Front end of a 50 W servo motor: it carries the motor on the machine and holds the front bearing. Datum: mounting face and shaft axis.

- Machine plate: 38 mm square flange, four M3 screws on a 45 mm circle, pilot 30 h7, 3 high.
- Bearing 8 x 19 x 6: lies 2 to 8 mm behind the face. Its outer ring floats, with a wave spring (18.6 outside) in a 1.5 mm gap ahead of it.
- Shaft: 8 mm, turning at up to 5000 rpm.
- Stator: end face 14.2 mm behind the datum, with a centring rim 34.98 across and 2.1 long. Potted coil ends, 33.7 across, reach to 8.4 mm behind the datum, notched to radius 2.5 round the screws.
- Four M3 cap screws at (±9.5, ±16) clamp the motor from the front; heads stay below the face.
- Loads: 98 N radial at the bearing, 1170 N per screw.
- 50,000 a year.

The bracket joins three fits on one axis: pilot, bearing and stator. At 50,000 a year I die-cast it in A380 and turn those fits and the two end faces. The bearing seat is 19 H7 and the stator register 35 H7, each within 0.03 mm of the pilot's axis. The register is 2.5 deep, so the 2.1 mm rim never bottoms.

A 1.5 mm lip ahead of the bearing carries the spring, and its 9.2 mm opening clears the shaft by 0.6 all round.

The room for the coil ends is milled after casting. The screw bosses have a radius of 2.3 there, which leaves only 0.2 mm to the resin, too little for a drafted cast wall.

The screw pockets are 3.8 deep, so the 3 mm heads lie 0.8 below the mounting face. Six arc-shaped pockets, 3.4 deep, core out the flange from behind and keep its walls even. Outside faces have 0.75 degrees of draft.

CAD program (FreeCAD, mm):

```python
"""Front bracket."""

import math

import FreeCAD as App
import Part
from FreeCAD import Vector

BODY_R = 18.9
SCREW_X, SCREW_Y = 9.5, 16
LOBE_R = 2.7
LOBE_BLEND = 1.5
BODY_HOLE_D = 3.3
CAST_DRAFT, CORE_DRAFT = 0.75, 3
LEAD_IN = 0.3
COVER_L = 26.9
GASKET_GAP = 0.8
REAR_L = 14.5
SHEET_T, SHEETS = 0.35, 46  # stacked to a height of 16.1 +-0.2: the die's gauge adds or drops a sheet
REGISTER_SHEETS = 6  # at each end of the stack
FRONT_L = 14.2
Z_REAR = COVER_L + GASKET_GAP
Z_STACK = Z_REAR + REAR_L
Z_FRONT = Z_STACK + SHEETS * SHEET_T
Z_MIDDLE = (Z_STACK + Z_FRONT) / 2
IRON_L = (SHEETS + 2 * REGISTER_SHEETS) * SHEET_T
FLANGE, FLANGE_T, FLANGE_CORNER, FLANGE_EDGE, FLANGE_BLEND = 38, 6, 3, 0.8, 1
MOUNT_PCD, MOUNT_D = 45, 3.4
PILOT_D, PILOT_H, PILOT_CHAMFER = 30, 3, 0.4
RELIEF_L, RELIEF_DEPTH = 0.8, 0.15
RECESS_D, RECESS_FLOOR_D, RECESS_DEPTH = 24, 21.7, 2
OPENING_D, OPENING_CHAMFER = 9.2, 0.5
POCKET_W, POCKET_DEPTH = 6.6, 3.8
SHAFT_D = 8
FRONT_BEARING = (SHAFT_D, 19, 6, 11.5)  # 698
LIP_T = 1.5
SPRING_SEAT = PILOT_H - RECESS_DEPTH - LIP_T
REGISTER_D = 35
REGISTER_DEPTH = 2.5
CAVITY_D = 34.4
SCREW_BOSS_R = 2.25
ROOM_BOSS_R, ROOM_CORNER, ROOM_PAST = 2.3, 1.1, 0.5  # the cavity as milled round the potted coil ends, and past them
FRONT_CAVITY_DEPTH, FRONT_BOSS_D, FRONT_BOSS_H = 8.2, 23.6, 1.8
CORE_POCKET_DEPTH, CORE_POCKET_W, CORE_POCKET_R = 3.4, 4.2, 14.2
CORE_POCKETS = [(22, 20), (90, 8), (158, 20), (202, 20), (270, 8), (338, 20)]  # middle, arc
COAT_T = 0.2
FORMER_H = 3.5
FORMER_SEAT = IRON_L / 2 + COAT_T
FRONT_ROOM_DEPTH = Z_MIDDLE + FORMER_SEAT + FORMER_H + ROOM_PAST - Z_FRONT
SCREWS = [(sx * SCREW_X, sy * SCREW_Y) for sy in (1, -1) for sx in (1, -1)]


def slope(angle):
    return math.tan(math.radians(angle))


def polar(radius, angle):
    return radius * math.cos(math.radians(angle)), radius * math.sin(math.radians(angle))


def corner_angle(a, b, opposite):
    """The angle between sides a and b of a triangle."""
    return math.degrees(math.acos((a * a + b * b - opposite * opposite) / (2 * a * b)))


def make_arc(center, radius, start, end, z):
    """An arc from start to end, clockwise if end is the smaller angle."""
    points = []
    for angle in (start, (start + end) / 2, end):
        dx, dy = polar(radius, angle)
        points.append(Vector(center[0] + dx, center[1] + dy, z))
    return Part.Arc(*points).toShape()


def joined(arcs):
    """A closed wire of arcs with straight lines between them."""
    edges = []
    for here, after in zip(arcs, arcs[1:] + arcs[:1]):
        edges += [here, Part.LineSegment(here.Vertexes[-1].Point, after.Vertexes[0].Point).toShape()]
    return Part.Wire(edges)


def edges_at(shape, z):
    return [e for e in shape.Edges if abs(e.CenterOfMass.z - z) < 0.001]


def revolved(points):
    """A solid turned about Z from a profile of radii and heights."""
    outline = Part.makePolygon([Vector(r, 0, z) for r, z in points + points[:1]])
    return Part.Face(outline).revolve(Vector(0, 0, 0), Vector(0, 0, 1), 360)


def drafted(outline, z, amount, angle):
    """An extrusion whose sides lean in by angle as they leave the outline at z, or out if it is negative."""
    return Part.makeLoft([outline(z, 0), outline(z + amount, -abs(amount) * slope(angle))], True, True)


def body_outline(z, grow=0):
    """The round body with its four screw lobes."""
    radius, lobe, blend = BODY_R + grow, LOBE_R + grow, LOBE_BLEND - grow
    reach = math.hypot(SCREW_X, SCREW_Y)
    waist = math.degrees(math.atan2(SCREW_Y, SCREW_X)) - corner_angle(reach, radius + blend, lobe + blend)
    waist_x, waist_y = polar(radius + blend, waist)
    lean = math.degrees(math.atan2(waist_y - SCREW_Y, waist_x - SCREW_X))
    edges = []
    for side, turn in ((1, 0), (-1, 180)):
        x, y = side * SCREW_X, side * SCREW_Y
        wx, wy = side * waist_x, side * waist_y
        top = y + side * lobe
        edges += [
            make_arc((0, 0), radius, turn - waist, turn + waist, z),
            make_arc((wx, wy), blend, turn + waist + 180, turn + lean + 180, z),
            make_arc((x, y), lobe, turn + lean, turn + 90, z),
            Part.LineSegment(Vector(x, top, z), Vector(-x, top, z)).toShape(),
            make_arc((-x, y), lobe, turn + 90, turn + 180 - lean, z),
            make_arc((-wx, wy), blend, turn - lean, turn - waist, z),
        ]
    return Part.Wire(edges)


def flange_outline(size, z, grow=0):
    """A square with rounded corners."""
    c = size / 2 - FLANGE_CORNER
    corners = [((c, c), 0), ((-c, c), 90), ((-c, -c), 180), ((c, -c), 270)]
    return joined([make_arc(center, FLANGE_CORNER + grow, turn, turn + 90, z) for center, turn in corners])


def notch_outline(x, y, width, reach, z, grow=0):
    """A round-ended notch that opens away from the X axis."""
    low, high = sorted((y, y + math.copysign(reach, y)))
    radius = width / 2 + grow
    return joined([make_arc((x, high), radius, 0, 180, z), make_arc((x, low), radius, 180, 360, z)])


def core_outline(middle, arc, z, grow=0):
    """A slot bent round the axis."""
    start, end = middle - arc / 2, middle + arc / 2
    radius = CORE_POCKET_W / 2 + grow
    return Part.Wire([
        make_arc((0, 0), CORE_POCKET_R + radius, start, end, z),
        make_arc(polar(CORE_POCKET_R, end), radius, end, end + 180, z),
        make_arc((0, 0), CORE_POCKET_R - radius, end, start, z),
        make_arc(polar(CORE_POCKET_R, start), radius, start + 180, start + 360, z),
    ])


def room_outline(z, grow=0, boss_r=ROOM_BOSS_R, corner=ROOM_CORNER):
    """Round the coil ends, between the bosses of the body screws"""
    radius, boss_r, corner = CAVITY_D / 2 + grow, boss_r - grow, corner + grow
    reach = math.hypot(SCREW_X, SCREW_Y)
    inner = radius - corner
    half = corner_angle(reach, inner, boss_r + corner)
    dx, dy = polar(inner, half)
    lean = math.degrees(math.atan2(dy, reach - dx))
    first = math.degrees(math.atan2(SCREW_Y, SCREW_X))
    angles = [first, 180 - first, 180 + first, 360 - first]
    edges = []
    for here, after in zip(angles, angles[1:] + [first + 360]):
        edges += [
            make_arc(polar(inner, here - half), corner, here - half, here + lean, z),
            make_arc(polar(reach, here), boss_r, here + 180 + lean, here + 180 - lean, z),
            make_arc(polar(inner, here + half), corner, here - lean, here + half, z),
            make_arc((0, 0), radius, here + half, after - half, z),
        ]
    return Part.Wire(edges)


def coil_room(depth):
    """The hollow for the coil ends as cast; it runs from its mouth along +Z"""
    room = drafted(lambda z, grow: room_outline(z, grow, SCREW_BOSS_R, 1), -FRONT_L, depth, CORE_DRAFT / 2)
    return room.makeFillet(0.6, edges_at(room, depth - FRONT_L))


def flange_blend(body):
    """The body with the cove between it and the flange's back; the cove runs out at the flange's sides."""
    parting = FLANGE_EDGE - FLANGE_T
    rim = drafted(lambda z, grow: body_outline(z, FLANGE_BLEND + 0.05 + grow), parting, -FLANGE_EDGE, CAST_DRAFT)
    part = body.fuse(rim).removeSplitter()
    ledge = [f for f in part.Faces if abs(f.CenterOfMass.z + FLANGE_T) < 0.001][0]
    inner = [w for w in ledge.Wires if not w.isSame(ledge.OuterWire)][0]
    part = part.makeFillet(FLANGE_BLEND, inner.Edges)
    sides = drafted(lambda z, grow: flange_outline(FLANGE, z, grow), parting, -FRONT_L, CAST_DRAFT)
    return part.common(sides)


def front_blank():
    """The front bracket's cast form."""
    floor = FRONT_CAVITY_DEPTH - FRONT_L
    flange = drafted(lambda z, grow: flange_outline(FLANGE + 0.1, z, grow), -FLANGE_T, FLANGE_T, CAST_DRAFT)
    flange = flange.makeFillet(FLANGE_EDGE, edges_at(flange, -FLANGE_T))
    body = drafted(body_outline, FLANGE_EDGE - FLANGE_T, FLANGE_T - FLANGE_EDGE - FRONT_L, CAST_DRAFT)
    part = flange.fuse(flange_blend(body)).removeSplitter()
    part = part.cut(coil_room(FRONT_CAVITY_DEPTH))
    # bearing boss
    boss = Part.makeCone(FRONT_BOSS_D / 2 - FRONT_BOSS_H * slope(CORE_DRAFT), FRONT_BOSS_D / 2, FRONT_BOSS_H,
                         Vector(0, 0, floor - FRONT_BOSS_H))
    part = part.fuse(boss).removeSplitter()
    # Core pockets keep the flange's walls even
    for middle, arc in CORE_POCKETS:
        core = drafted(lambda z, grow: core_outline(middle, arc, z, grow), floor - 1, CORE_POCKET_DEPTH + 1, CORE_DRAFT)
        part = part.cut(core.makeFillet(FLANGE_EDGE, edges_at(core, floor + CORE_POCKET_DEPTH)))
    # Pockets for the heads of the body screws
    width = POCKET_W - 2 * POCKET_DEPTH * slope(CORE_DRAFT)
    for x, y in SCREWS:
        pocket = drafted(lambda z, grow: notch_outline(x, y, width, POCKET_W, z, grow), -POCKET_DEPTH, POCKET_DEPTH + 1, -CORE_DRAFT)
        part = part.cut(pocket)
    return part.removeSplitter()


pilot_r, register_r, seat_r, opening_r = PILOT_D / 2, REGISTER_D / 2, FRONT_BEARING[1] / 2, OPENING_D / 2
floor, boss_top = PILOT_H - RECESS_DEPTH, FRONT_CAVITY_DEPTH - FRONT_L - FRONT_BOSS_H

pilot = revolved([(0, 0), (pilot_r - RELIEF_DEPTH, 0), (pilot_r - RELIEF_DEPTH, RELIEF_L / 2), (pilot_r, RELIEF_L), (pilot_r, PILOT_H - PILOT_CHAMFER),
                  (pilot_r - PILOT_CHAMFER, PILOT_H), (RECESS_D / 2, PILOT_H), (RECESS_FLOOR_D / 2, floor), (0, floor)])
part = front_blank().fuse(pilot).removeSplitter()

# Register for the stator
part = part.cut(revolved([(0, -FRONT_L), (register_r + LEAD_IN, -FRONT_L), (register_r, LEAD_IN - FRONT_L), (register_r, REGISTER_DEPTH - FRONT_L),
                          (0, REGISTER_DEPTH - FRONT_L)]))

# The coil room is milled true to the register, to clear the potted coil ends
part = part.cut(Part.Face(room_outline(-FRONT_L)).extrude(Vector(0, 0, FRONT_ROOM_DEPTH)))

# Seat of the 698 bearing (19 H7) and the shaft's opening
part = part.cut(revolved([(0, boss_top), (seat_r + LEAD_IN, boss_top), (seat_r, boss_top + LEAD_IN), (seat_r, SPRING_SEAT), (opening_r, SPRING_SEAT),
                          (opening_r, floor - OPENING_CHAMFER), (opening_r + OPENING_CHAMFER, floor), (0, floor)]))

holes = [(polar(MOUNT_PCD / 2, angle), MOUNT_D) for angle in (45, 135, 225, 315)]
holes += [(screw, BODY_HOLE_D) for screw in SCREWS]
for (x, y), diameter in holes:
    part = part.cut(Part.makeCylinder(diameter / 2, FRONT_L + PILOT_H + 2, Vector(x, y, -FRONT_L - 1)))

result = part.removeSplitter()
Part.show(result)
```
